A crane hook carries a timber lifter by one removable cross pin. If the pin's fastening fails, the load falls.

Measured along the pin from the outer face of the first cheek:
- two steel cheeks, each 6.35 mm thick, with outer faces at 0 and 106 mm and 22.4 mm holes;
- the hook at 53 mm, pulling up on the pin's underside;
- two loose spacers with 22.5 mm bores beside the hook.

The load is 8.63 kN at the hook. A vacuum pump shakes the lifter all day, so the pin needs two independent locks against coming out. It must be removable with spanners and a punch, and must not squeeze the cheeks together. We need 120 a year.

Half the load at each cheek's middle, 49.8 mm from the hook, gives 215 N m. A 22 mm pin then bends at 206 MPa, which tempered 42CrMo4 carries with a factor of about three. The pin is turned from bar.

The journal is 107 mm long, 1 mm more than the cheeks measure over all, so washer and nut tighten against its shoulder and leave the cheeks free. The 28 mm head cannot pass the hole, and a 24 mm hexagon milled on it takes a spanner.

An M16 thread 24 mm long holds a lock nut. Behind it a 13 mm tip has a 4 mm cross hole for a spring pin, the second lock. The hole lies 10 mm from the end, clear of the lathe's centre hole.

CAD program (CadQuery, mm):

```python
"""Lifting pin. A spanner holds its head while the nut is tightened; a spring pin through its tip is the nut's second lock."""

import math

import cadquery as cq

YOKE_L = 106
LIFT_PIN_D, LIFT_HEAD_D, LIFT_HEAD_L, LIFT_HEX, LIFT_HEX_L = 22, 28, 8, 24, 6
LIFT_PIN_L = YOKE_L + 1
LIFT_THREAD_L = 24
LIFT_TIP_D = 13
LIFT_TIP_L = 14
LOCK_PIN_D = 4
LOCK_PIN_AT = LIFT_PIN_L + LIFT_THREAD_L + LOCK_PIN_D


def turned(*points):
    """A body of revolution about Z from (diameter, z) corners."""
    return cq.Workplane("XZ").polyline([(d / 2, z) for d, z in points]).close().revolve(360, (0, 0), (0, 1))


tip = LIFT_PIN_L + LIFT_THREAD_L
end = tip + LIFT_TIP_L
pin = turned((0, -LIFT_HEAD_L), (LIFT_HEAD_D - 2, -LIFT_HEAD_L), (LIFT_HEAD_D, 1 - LIFT_HEAD_L), (LIFT_HEAD_D, 0), (LIFT_PIN_D, 0),
             (LIFT_PIN_D, LIFT_PIN_L - 1), (LIFT_PIN_D - 2, LIFT_PIN_L), (16, LIFT_PIN_L), (16, tip - 1.5), (LIFT_TIP_D, tip),
             (LIFT_TIP_D, end - 1), (LIFT_TIP_D - 2, end), (0, end))
hex_flats = (
    cq.Workplane("XY", origin=(0, 0, -LIFT_HEAD_L))
    .circle(LIFT_HEAD_D)
    .polygon(6, LIFT_HEX / math.cos(math.pi / 6))
    .extrude(LIFT_HEX_L)
)
lock_hole = cq.Workplane("YZ", origin=(0, 0, LOCK_PIN_AT)).circle(LOCK_PIN_D / 2).extrude(LIFT_TIP_D, both=True)

result = pin.cut(hex_flats).cut(lock_hole)
```
